- Grips the pool floor on a free front wheel of a cleaning robot. Two a robot, 40,000 a year.
- Datum: the wheel's axis, 44 mm above the floor, and the inner face of its drum.
- The drum is 30 mm wide, 79.0 mm across at the inner face and 78.2 mm at the outer end.
- A snap-on hub cap, 75 mm across, has its rim 31.3 mm from the datum face. Three notches in it, 13.6 mm wide and 120 degrees apart, start 34.2 mm from the axis.
- Midway between two notches the cap's rim may carry a gate mark up to 0.7 mm proud.
- A fixed guide stands 6 mm inside the datum face.
- Up to 50 N when the robot is set down full of water. Sand, chlorine, sun.
- It must not creep off or turn on the drum, and must go on by hand.

Moulded TPE stretches over the drum by hand and needs no glue. The bore is 78.4 mm, narrowing to 77.8 mm, so it sits 0.5 to 0.8% stretched.

Stretch alone might let it creep outward. A 1.2 mm ledge therefore turns in over the drum's end, and the cap's rim stands 0.1 mm above it. Three claws, 13 mm wide, fill the cap's notches, so tyre and cap turn together. Only the stretch keeps the tyre from turning on the drum, but a free wheel loads it little. Three small pockets between the claws leave room for the gate mark, whichever way the cap goes on.

The inner 12 mm is a smooth band of 44 mm radius, which carries the wheel. Beyond it the tread drops to 41.3 mm, with five ribs in each field between the claws. The ribs stand 2.1 to 2.4 mm high and taper outward, so the mould draws straight off them.

The model, in CadQuery:

```python
"""Tyre. A smooth band, three ribbed fields, and three claws that notch the cap; the cap's rim holds its ledge on the drum."""

import math
import cadquery as cq

THIN = 1.8
DRAFT = 1
WHEEL_R = 44
WHEEL_W = 34
DRUM_R, DRUM_W, BAND_W, FIELD_R, CAP_R, CLAW_R, CLAW_W = 39.3, 30, 12, 41.3, 37.5, 34.5, 15
CLAWS, RIB_PITCH = 3, 21
CAP_RIM_Z = 31.3
GATE_RELIEF = 0.7


def lean(height, angle=DRAFT):
    return abs(height) * math.tan(math.radians(angle))


def block(length, width, root, tip, r):
    """A drafted rib or pad from its root to its tip, where it is length by width with corners of radius r."""
    grow = lean(tip - root)
    outline = cq.Sketch().rect(length + 2 * grow, width + 2 * grow).vertices().fillet(r + grow)
    return cq.Workplane("XY", origin=(0, 0, root)).placeSketch(outline).extrude(tip - root, taper=DRAFT).val()


field = (
    cq.Workplane("XY", origin=(0, 0, BAND_W))
    .circle(WHEEL_R + 2)
    .circle(FIELD_R)
    .extrude(WHEEL_W)
    .cut(
        cq.Workplane("XY", origin=(0, 0, BAND_W))
        .polarArray(WHEEL_R, 0, 360, CLAWS)
        .rect(12, CLAW_W)
        .extrude(WHEEL_W)
    )
)

tyre = (
    cq.Workplane("XZ")
    .polyline([
        (DRUM_R - 0.1, 0), (WHEEL_R, 0), (WHEEL_R, BAND_W), (WHEEL_R - 0.7, WHEEL_W), (CAP_R + 0.2, WHEEL_W), (CAP_R + 0.2, CAP_RIM_Z - 0.1),
        (CAP_R - THIN, CAP_RIM_Z - 0.1), (CAP_R - THIN, DRUM_W), (DRUM_R - 0.4, DRUM_W),
    ])
    .close()
    .revolve(360, (0, 0, 0), (0, 1, 0))
)
tyre = tyre.faces("<Z").edges(cq.selectors.RadiusNthSelector(-1)).fillet(2)
tyre = tyre.faces(">Z").edges(cq.selectors.RadiusNthSelector(-1)).fillet(5)

# whichever way the cap goes on, its gate's vestige lies in one of these
reliefs = (
    cq.Workplane("XY", origin=(0, 0, CAP_RIM_Z - 0.1))
    .polarArray(CAP_R, 180 / CLAWS, 360, CLAWS)
    .rect(2 * GATE_RELIEF, 4)
    .extrude(WHEEL_W - 0.9 - (CAP_RIM_Z - 0.1))
)
tyre = tyre.cut(reliefs).cut(field)

rib = block(3.2, 3.6, BAND_W, DRUM_W - 1, 1.2)
for claw in range(CLAWS):
    ribs = (
        cq.Workplane("XY")
        .polarArray(FIELD_R + 0.5, (claw + 0.5) * 360 / CLAWS - 2 * RIB_PITCH, RIB_PITCH, 5, fill=False)
        .eachpoint(lambda loc: rib.moved(loc))
    )
    tyre = tyre.union(ribs)

pad = block(CAP_R + 2 - CLAW_R, CLAW_W - 2, DRUM_W, WHEEL_W, 1)
pads = (
    cq.Workplane("XY")
    .polarArray((CLAW_R + CAP_R + 2) / 2, 0, 360, CLAWS)
    .eachpoint(lambda loc: pad.moved(loc))
)
tyre = tyre.union(pads)

result = tyre
```
